A disc of 84 mm spins on an upright axis and flings feed pellets off a raft; this part is the round housing about it. Heights are from the housing's foot, angles from dead aft towards starboard. The disc and its vanes lie 15 to 27 mm up, and pellets may leave only between 62° and 176°. A motor plate, 103.7 mm across and 10 mm thick, closes the foot and is held by M4 screws at 45°, 200° and 300°, 5 mm up; with the motor it weighs 0.6 kg. A steel lid is welded on top at 54 mm. Inside the top sits a funnel of 100.4 mm, and outside a chute that fits round 108 mm; two 2.9 mm screws, at 80° and 158° and 42 mm up, hold both. Rain and splash reach it. 25 a year.

The lid is welded on, so the housing is steel: a 3 mm DC01 strip with its window laser-cut flat, then rolled to 108 mm outside and seam-welded.

A rolled ring is not round enough to centre a motor. After welding, its foot is bored to 104 mm for 10.5 mm of height, which gives the motor plate 0.3 mm of play and still leaves a 2 mm wall. That is why the strip is thick for a load of only 6 N. The seat is left unpainted, so that the fit holds. Bare DC01 rusts in rain and splash, though, and rust would fill the 0.15 mm a side and seize the plate, so the seat is coated with waterproof grease each time the plate is fitted.

The window spans the 114° asked and stands from 10 to 30 mm up. It starts level with the top of the motor plate, so no sill holds pellets back, and clears the vanes by 3 mm above. The other 246° of wall carries the foot.

Three 4.5 mm holes take the plate's screws and two 3.4 mm holes those for funnel and chute.

The model, in build123d:

```python
"""Spreader can."""

import math
from collections import namedtuple
from build123d import *

AFT = (1, 0, 0)
STARBOARD = (0, 1, 0)
UP = (0, 0, 1)
CUT = Mode.SUBTRACT


def sin(angle):
    return math.sin(math.radians(angle))


def cos(angle):
    return math.cos(math.radians(angle))


def polar(radius, angle, centre=(0, 0)):
    return centre[0] + radius * cos(angle), centre[1] + radius * sin(angle)


Drilled = namedtuple("Drilled", "at along d depth kind blind pitch", defaults=("drill", False, None))
PITCH = {3: 0.5, 4: 0.7, 5: 0.8, 6: 1.0, 8: 1.25, 10: 1.5}  # ISO 261, coarse
CLEAR = {3: 3.4, 4: 4.5, 5: 5.5, 6: 6.6, 8: 9}  # ISO 273, medium
SINK = 2.24  # ISO 10642 head over thread
GAUGE_11 = 3.04
LEAD_IN = 0.5
CAN_D = 108
CAN_H = 54
CAN_T = GAUGE_11
CAN_SEAT_D = 104
CAN_SEAT_H = 10.5
WINDOW, WINDOW_H, FLOOR_T, FLOOR_SCREWS = (62, 176), 20, 10, (45, 200, 300)  # the window looks to starboard
HOOD_SCREW_Z = 42
HOOD_SCREWS = (80, 158)
CAN_HOLES = [Drilled((*polar(CAN_D / 2, a), z), (*polar(-1, a), 0), CLEAR[d], CAN_T + 0.5) for angles, z, d in ((FLOOR_SCREWS, FLOOR_T / 2, 4), (HOOD_SCREWS, HOOD_SCREW_Z, 3)) for a in angles]


def at(origin, z=UP, x=None):
    """A place whose z points the given way."""
    return Plane(origin, x_dir=x or (AFT if abs(z[0]) < 1e-9 else STARBOARD if abs(z[1]) < 1e-9 else UP), z_dir=z).location


def boss(d, length, origin=(0, 0, 0), way=UP, mode=Mode.ADD):
    with Locations(at(origin, way)):
        Cylinder(d / 2, length, align=(Align.CENTER, Align.CENTER, Align.MIN), mode=mode)


def drill(holes):
    for h in holes:
        start, way = Vector(h.at), Vector(h.along)
        boss(CLEAR[h.d] if h.kind == "sink" else h.d, h.depth, h.at, h.along, CUT)
        if h.kind == "sink":
            with Locations(at(h.at, h.along)):
                Cone(SINK * h.d / 2, 0, SINK * h.d / 2, align=(Align.CENTER, Align.CENTER, Align.MIN), mode=CUT)
        if h.kind == "tap" and h.blind:
            boss(tap_drill(h), 3 * PITCH[h.d], start + way * h.depth, h.along, CUT)


def tap_drill(hole):
    return round(hole.d - (hole.pitch or PITCH[hole.d]) + 0.01, 1)


def polygon(plane, *points):
    with BuildSketch(plane) as outline:
        with BuildLine():
            Polyline(*points, close=True)
        make_face()
    return outline.sketch


def turned(*points):
    """Half the section of a round piece, from (diameter, z); a third number is a chamfer at that corner."""
    spots, out = [Vector(p[0] / 2, p[1]) for p in points], []
    for k, p in enumerate(points):
        near = (spots[k - 1], spots[(k + 1) % len(spots)])
        out += [spots[k] + (n - spots[k]).normalized() * p[2] for n in near] if len(p) > 2 else [spots[k]]
    return polygon(Plane.XZ, *out)


def ring(bore, outside, z0, z1, edge=LEAD_IN):
    return turned(*((d, z, edge) if edge else (d, z) for d, z in ((bore, z0), (outside, z0), (outside, z1), (bore, z1))))


with BuildPart() as can:
    revolve(ring(CAN_D - 2 * CAN_T, CAN_D, 0, CAN_H, 0), Axis.Z)
    revolve(turned((0, 0), (CAN_SEAT_D + 2 * LEAD_IN, 0), (CAN_SEAT_D, LEAD_IN), (CAN_SEAT_D, CAN_SEAT_H), (0, CAN_SEAT_H)), Axis.Z, mode=CUT)
    extrude(polygon(Plane.XY.offset(FLOOR_T), (0, 0), *(polar(CAN_D, a) for a in (WINDOW[0], sum(WINDOW) / 2, WINDOW[1]))), WINDOW_H, dir=UP, mode=CUT)
    drill(CAN_HOLES)

result = can.part
```
